We need an insulating cover for the lower plug-in arm of a 12 kV breaker pole, 3,000 a year.

The arm is a straight copper round, 38 mm across, that stands out of a flat resin face about 107 mm across. Measured from that face, a joint between two copper pieces lies at 12 mm. The covered length ends at 209 mm, where the copper steps down to 35 mm. The last 19 mm beyond it plug into the truck and must stay bare. The cover goes on over that end, after the arm has been bolted to the pole.

It has to keep dust and condensation off the live copper and the joint, and off the resin next to them. The arm is warm at 1250 A. Nothing else holds the cover, and it must not creep along the arm when the breaker is racked in and out.

Dust and damp gather where live copper leaves the resin, so the sleeve is widest there. Its foot is 98 mm across and covers a ring of resin 30 mm wide round the arm. It thins to 2 mm at the edge.

The sleeve is moulded in silicone, which insulates, stands the arm's warmth and stays elastic. The bore is 37 mm on a 38 mm arm. That stretch of 2.7% grips along the full length, so no clip or glue is needed, and the 35 mm tip still passes through freely.

At 209 mm long it covers the joint and ends at the step, which leaves the 19 mm contact bare.

Beyond the foot the outside tapers from 61 to 49 mm, so that the sleeve slips out of its mould. The wall goes from 12 mm down to 6 mm, and the free end is rounded by 2.5 mm.

The part in CadQuery (millimetres):

```python
"""Lower sleeve."""

import cadquery as cq

STUB_OUT = 12
TIP_L = 19
ARM_L = 216
SLEEVE_BORE = 37  # stretched onto the arm
SLEEVE_L = STUB_OUT + ARM_L - TIP_L
LOWER_SLEEVE = [(49, 0), (49, 2), (30.5, 22), (24.5, SLEEVE_L)]

blend = 3

bore = [(SLEEVE_BORE / 2, SLEEVE_L), (SLEEVE_BORE / 2, 0)]

result = (
    cq.Workplane("XZ")
    .polyline(LOWER_SLEEVE + bore)
    .close()
    .revolve(360, (0, 0, 0), (0, 1, 0))
    # the neck above the flange
    .edges("%CIRCLE")
    .edges(cq.selectors.RadiusNthSelector(2))
    .fillet(blend)
    # the outer rim at the top
    .faces(">Z")
    .edges(cq.selectors.RadiusNthSelector(1))
    .fillet(2.5)
)
```
